On the right of the robot's elbow one shaft does two jobs: it is the pivot between upper and lower arm, and beyond that it carries the levelling link, which swings on it.

All distances run outward from the upper arm's lug, which is iron, 75 mm across at its face and 42 deep, with cables directly behind.

| From – to, mm | Neighbour |
|---|---|
| 5.5 – 13.5 | lip seal, 60 shaft |
| 18.75 – 38.75 | taper bearing's inner ring, bore 50, set inward |
| 52 – 62 and 67 – 75 | lip seals, 45 shaft |
| 77 – 96 and 122 – 141 | the link's taper bearings, bore 40, the outer one set inward |
| 164 | the link's cover |

Loads: 40 kN at 37 mm from the arm, and up to 16 kN at 109 mm from the link, both reversing. Everything is fitted from outside. 1,200 a year.

Since all neighbours come on from outside, the diameters must fall outward: 60, 50, 45, 40. It is turned from tempered 42CrMo4, with ground bearing seats.

The root is a 45 mm pilot, 14 long, and an M36 × 1.5 thread that stops 1 mm short of the cables. The 60 mm collar is pulled against the lug and carries the first seal. An M50 × 1.5 thread after the 50 mm seat takes the nut that sets the arm's bearing.

A 45 mm land from 51 to 75 mm serves both smaller seals, and its end carries a ring that is the shoulder for the link's inner bearing. The 40 mm seat runs on under both bearings to an M40 × 1.5 thread, whose nut sets them. The shaft ends at 152 mm, 12 short of the cover.

By itself the land is too low a shoulder for that bearing: its 1 mm chamfer, over which the seals slip on, leaves a flat up to 43 mm across, and the bearing's rounded corner reaches 42 or more, so that 0.5 mm at most would take the thrust, where the bearing needs a shoulder of 46. So the land ends 2 mm short of the bearing, and a hardened flat ring, bore 40.1, 50 across and 2 mm thick, fills the gap. It rests on the flat and spreads the thrust at 45 degrees, to 43 + 2 × 2 = 47 mm. The link's designer is asked to add it: as it can't pass the seal's lip, it is laid into the link before the seal, and grease holds it to the bearing until the shaft is in. The lip runs at about 72 mm, and the land is full up to 74.

If both loads act one way, the pilot bends with 40 × 37 + 16 × 109 mm = 3.2 kN m, or 360 MPa, and the collar may open: to be tested. A 24 mm hexagon socket in the end drives the root home.

The model, in FreeCAD:

```python
"""Triangle shaft."""

import math

import FreeCAD as App
import Part
from FreeCAD import Vector

SLIP = 0.04
RELIEF = 2.4  # under a thread's diameter
ROOT, STOUT_ROOT = 24, 36  # the threads that they are screwed in by, ROOT long


def pin_root(pilot, deep, d=ROOT):
    return [(d, -deep - 3 - ROOT, -deep - 3), (d - RELIEF, -deep - 3, -deep), (pilot - SLIP, -deep, 0)]


ELBOW_ROOT = pin_root(45, 14, STOUT_ROOT) + [(60, 0, 16), (50.02, 16, 35), (50 - RELIEF, 35, 38), (50, 38, 51)]
LINK_SHAFT = ELBOW_ROOT + [(45, 51, 75), (40.02, 75, 137.5), (40 - RELIEF, 137.5, 140.5), (40, 140.5, 152)]  # a hardened ring, 2 thick, lies between the 45 land and the link's inner bearing
CHAMFER = 1
KEYS = {ROOT: (17, 14), STOUT_ROOT: (24, 20)}  # hexagon sockets, across flats and deep, by which the roots are tightened to 400 and 1,200 N m


def key_pilot(steps):
    """The hole that a shaft's hexagon socket is broached in, with room for the chips."""
    flats, deep = KEYS[steps[0][0]]
    d, depth, end = flats + 0.5, deep + 3, steps[-1][2]
    point = 0.3 * d
    return turned([(0, end - depth - point), (d / 2, end - depth), (d / 2, end), (0, end)])


def turned(profile):
    """A profile of (radius, height), revolved about the z axis."""
    points = [Vector(r, 0, z) for r, z in profile]
    face = Part.Face(Part.makePolygon(points + points[:1]))
    return face.revolve(Vector(0, 0, 0), Vector(0, 0, 1), 360)


def shaft_profile(steps):
    """Half the section of a stepped shaft, each shoulder and end chamfered."""
    profile = [(0, steps[0][1])]
    for k, (d, start, end) in enumerate(steps):
        before, after = steps[k - 1][0] if k else 0, steps[k + 1][0] if k + 1 < len(steps) else 0
        profile += [(d / 2 - CHAMFER, start), (d / 2, start + CHAMFER)] if before < d - CHAMFER else [(d / 2, start)]
        profile += [(d / 2, end - CHAMFER), (d / 2 - CHAMFER, end)] if after < d - CHAMFER else [(d / 2, end)]
    return profile + [(0, steps[-1][2])]


def hexagon(flats, start, end):
    r = flats / 2 / math.cos(math.radians(30))
    corners = [Vector(r * math.cos(math.radians(60 * k)), r * math.sin(math.radians(60 * k)), start) for k in range(6)]
    return Part.Face(Part.makePolygon(corners + corners[:1])).extrude(Vector(0, 0, end - start))


steps = LINK_SHAFT

(flats, deep), end = KEYS[steps[0][0]], steps[-1][2]
shaft = turned(shaft_profile(steps))
shaft = shaft.cut(key_pilot(steps))
shaft = shaft.cut(hexagon(flats, end - deep, end))

result = shaft
Part.show(result)
```
